- Bridges the gap between a fixed air port and a dust bin that customers lift out.
- Datum: the port's centre on the outer face of its wall.
- Port: 52 × 18 mm, corner radius 3, in a 2 mm plastic wall.
- The bin's wall is 4.6 mm away, with a 48 × 14 mm opening opposite the port. Both walls lean by about 1°.
- A 3 mm self-adhesive foam frame, cut to suit the duct, goes between duct and bin and should be squeezed by about a third.
- Room: 57.6 mm wide, and 11.6 mm below the centre.
- 20 mbar of suction, dusty air, fitted by hand without glue.
- The bin moves straight up past it.
- Two a robot, one at the inlet and one at the outlet: 200,000 a year.

The duct has to seal in a hard port, stay put when the bin drags past, and take up moulding tolerances, so it is pressed in EPDM.

Its spigot is 52.5 × 18.5 mm, 0.25 mm oversize on each side, and holds by its own squeeze. It is 2 mm deep and ends flush with the wall's inner face, where a longer one would catch fluff.

The flange is 2.5 mm thick. That leaves 4.6 - 2.5 = 2.1 mm for the 3 mm foam, a squeeze of 30%. At 56.8 × 22.8 mm it just fits the room and gives the foam a 4 mm wide face all round.

The passage is 48.8 × 14.8 mm, slightly larger than the bin's opening, so the duct is never the narrowest place. One shape without a hand serves both ports, and it parts at the flange.

The part in CadQuery (millimetres):

```python
"""Air duct. Its spigot plugs into a port on -Z; its flange carries the seal."""

import cadquery as cq

THIN = 2
PORT_WIDTH, PORT_HEIGHT, DUCT_FLANGE = 52, 18, 2.5


def duct_plan(grow):
    return (
        cq.Sketch()
        .rect(PORT_WIDTH + 2 * grow, PORT_HEIGHT + 2 * grow)
        .vertices()
        .fillet(3 + grow)
    )


def plate(sketch, z0, z1):
    """Extrudes a sketch straight."""
    return cq.Workplane("XY", origin=(0, 0, z0)).placeSketch(sketch).extrude(z1 - z0)


result = (
    plate(duct_plan(0.25), -THIN, 0)
    .union(plate(duct_plan(2.4), 0, DUCT_FLANGE))
    .cut(plate(duct_plan(-1.6), -THIN, DUCT_FLANGE))
)
```
